Design the stepping shaft of an indexing drive. It carries eight cam followers and a customer's dial. Heights are from the followers' plane, up toward the dial.

Followers stand every 45 degrees, seated 32 mm from the axis. Each has a 14 mm head and an 8 x 14 mm stud, with a dimple 7 mm from its seat for an M4 cone point screw. The cam leaves a 34.5 mm radius free.

The lower bearing cone is 25 x 15 mm, with its back at -18.75. The upper one is 40 x 18 mm, with its back at 33.75, on a 0.3 mm grease disc that the shaft must centre. A 35 mm lip seal runs from 59.5 to 67.5. The dial's seat is 25 h6, from 70.5 to 110.5, with an 8 x 7 x 36 key.

Loads are 60 N m, 1,600 N on one follower, 2,110 N sideways at 92.5 and 2,130 N endways. 400 a year.

Shaft and turret are one piece, so no joint between followers and dial can work loose. It is turned from tempered 42CrMo4 bar; the follower seats are then divided in one set-up, which keeps their spacing true, and the journals are ground.

The turret is 67 mm across, 1 mm inside the free radius, and 22 mm thick, which leaves 7 mm of metal above and below each 8 mm bore. At their inner ends the bores are still 5.6 mm apart. Each follower sits on a milled flat.

The set screws enter from below, where the neck is 32 mm; the 48 mm upper neck would overlap them. Their holes lie 0.3 mm deeper than the dimple, so the cone draws the stud onto its seat.

At the root of the 25 mm end, 2,110 N x 22 mm gives 32 MPa. Shoulders have grinding undercuts, except at the upper bearing, where the plain journal centres the grease disc.

The model, in FreeCAD:

```python
"""Output shaft. Z = 0 is the underside of the drive's housing, 52.5 mm below the followers' plane; Z runs up toward the dial."""

import FreeCAD as App
import Part
from FreeCAD import Vector
from math import radians, tan

STOPS = 8
STEP = 360 / STOPS
ECCENTRIC = 0.5  # the followers' plane lies this far below the housing's mid-height
TIGHT = 0.02  # interference of a bearing ring
EDGE, LEAD_IN = 0.5, 1
UNDERCUT_W, UNDERCUT_DEPTH = 2, 0.25  # run-out for the grinding wheel at a shoulder
DRILL_POINT = 140
HEIGHT = 106
MID = HEIGHT / 2
CAM_Z = MID - ECCENTRIC
UPPER_BEARING = (40, 80, 19.75, 18, 16)  # 30208; it lies above the oil and is packed with grease, which a Nilos ring keeps in
LOWER_BEARING = (25, 52, 16.25, 15, 13)  # 30205
NILOS_T = 0.3
OUTPUT_SEAL = (35, 72, 8)
OUTPUT_KEY = (8, 7, 36, 4)
KEY_GRIP = 0.03  # P9 keyways
SUNK = 0.5
RETAINER_L = 17
TURRET_D, TURRET_T, TURRET_FLAT = 67, 22, 32
STUD_D = 8
STUD_BORE_DEPTH = 15
DIMPLE_AT = 7
GRUB_D = 4
DRAW = 0.3  # the screw lies deeper than the dimple, so that its cone draws the stud onto its seat
GRUB_AT = DIMPLE_AT + DRAW
OUTPUT_D, OUTPUT_SHOULDER, OUTPUT_TOP = 25, 123, 163
END_TAP = (5, 4.2, 10, 14, 6.5)  # M5
LOWER_NECK = 32
UPPER_NECK = 48
LOWER_SEAT = SUNK + RETAINER_L + LOWER_BEARING[2]
UPPER_SEAT = HEIGHT - UPPER_BEARING[2]
OUTPUT_FOOT = LOWER_SEAT - LOWER_BEARING[3] - 1
OUTPUT_STEPS = [(LOWER_BEARING[0] + TIGHT, OUTPUT_FOOT, LOWER_SEAT, LEAD_IN),
                (LOWER_NECK, LOWER_SEAT, CAM_Z - TURRET_T / 2, EDGE),
                (TURRET_D, CAM_Z - TURRET_T / 2, CAM_Z + TURRET_T / 2, EDGE),
                (UPPER_NECK, CAM_Z + TURRET_T / 2, UPPER_SEAT - NILOS_T, EDGE),
                (UPPER_BEARING[0] + TIGHT, UPPER_SEAT - NILOS_T, HEIGHT, LEAD_IN),
                (OUTPUT_SEAL[0], HEIGHT, OUTPUT_SHOULDER, LEAD_IN),
                (OUTPUT_D, OUTPUT_SHOULDER, OUTPUT_TOP, LEAD_IN)]
OUTPUT_UNDERCUTS = [(OUTPUT_STEPS[0][0], LOWER_SEAT - UNDERCUT_W / 2), *[(d, z + UNDERCUT_W / 2) for d, z, *_ in OUTPUT_STEPS[-2:]]]
OUTPUT_KEY_AT = OUTPUT_TOP - OUTPUT_KEY[2] / 2
FLATS = [(k + 0.5) * STEP for k in range(STOPS)]


def outline(rows):
    """The (radius, z) points along a stepped shaft, with its exposed corners chamfered."""
    points = []
    for i, (d, start, end, edge) in enumerate(rows):
        before, after = (edge and not (0 <= k < len(rows) and rows[k][0] > d) for k in (i - 1, i + 1))
        points += [(d / 2 - edge, start), (d / 2, start + edge)] if before else [(d / 2, start)]
        points += [(d / 2, end - edge), (d / 2 - edge, end)] if after else [(d / 2, end)]
    return points


def section(*points):
    """A half section through (radius, z) points, to revolve about Z."""
    corners = [Vector(r, 0, z) for r, z in points]
    return Part.Face(Part.makePolygon(corners + corners[:1]))


def revolved(face):
    return face.revolve(Vector(0, 0, 0), Vector(0, 0, 1), 360)


def stepped(rows):
    return section((0, rows[0][1]), *outline(rows), (0, rows[-1][2]))


def groove(d, middle, width, depth):
    """The section of a groove in diameter d."""
    low, high = middle - width / 2, middle + width / 2
    return section((d / 2 - depth, low), (d / 2, low), (d / 2, high), (d / 2 - depth, high))


def point(d):
    """Height of the cone that a drill leaves."""
    return d / 2 / tan(radians(DRILL_POINT / 2))


def tapped_hole(thread, drill, thread_depth, depth, sink):
    """A countersunk blind tapped hole, down from z = 0."""
    return revolved(section((0, 0), (sink / 2, 0), (thread / 2, (thread - sink) / 2), (thread / 2, -thread_depth),
                            (drill / 2, -thread_depth), (drill / 2, -depth), (0, -depth - point(drill))))


def keyway(key, shaft_d, middle):
    """The floor of a keyway on the +X side of a shaft along Z, which runs out through the top end."""
    width, _, length, depth = key
    x, r = shaft_d / 2 - depth, (width - KEY_GRIP) / 2
    low, high = middle - length / 2, middle + length / 2 + width
    left, right = Vector(x, -r, low + r), Vector(x, r, low + r)
    arc = Part.Arc(left, Vector(x, 0, low), right).toShape()
    sides = Part.makePolygon([right, Vector(x, r, high), Vector(x, -r, high), left])
    return Part.Face(Part.Wire([arc] + sides.Edges))


shaft = revolved(stepped(OUTPUT_STEPS))
for undercut in OUTPUT_UNDERCUTS:
    shaft = shaft.cut(revolved(groove(*undercut, UNDERCUT_W, UNDERCUT_DEPTH)))
shaft = shaft.cut(keyway(OUTPUT_KEY, OUTPUT_D, OUTPUT_KEY_AT).extrude(Vector(OUTPUT_KEY[1], 0, 0)))
hole = tapped_hole(*END_TAP)
shaft = shaft.cut(hole.translated(Vector(0, 0, OUTPUT_TOP)))
shaft = shaft.cut(hole.rotated(Vector(0, 0, 0), Vector(1, 0, 0), 180).translated(Vector(0, 0, OUTPUT_FOOT)))

# Follower seats: a flat, a reamed bore, and a set screw from below
flat = Part.makeBox(STUD_D, TURRET_T, TURRET_T, Vector(TURRET_FLAT, -TURRET_T / 2, CAM_Z - TURRET_T / 2))
bore = Part.makeCylinder(STUD_D / 2, STUD_BORE_DEPTH, Vector(TURRET_FLAT, 0, CAM_Z), Vector(-1, 0, 0))
grub = Part.makeCylinder(GRUB_D / 2, TURRET_T / 2, Vector(TURRET_FLAT - GRUB_AT, 0, CAM_Z), Vector(0, 0, -1))
for tool in (flat, bore, grub):
    for angle in FLATS:
        shaft = shaft.cut(tool.rotated(Vector(0, 0, 0), Vector(0, 0, 1), angle))

result = shaft.removeSplitter()
Part.show(result)
```
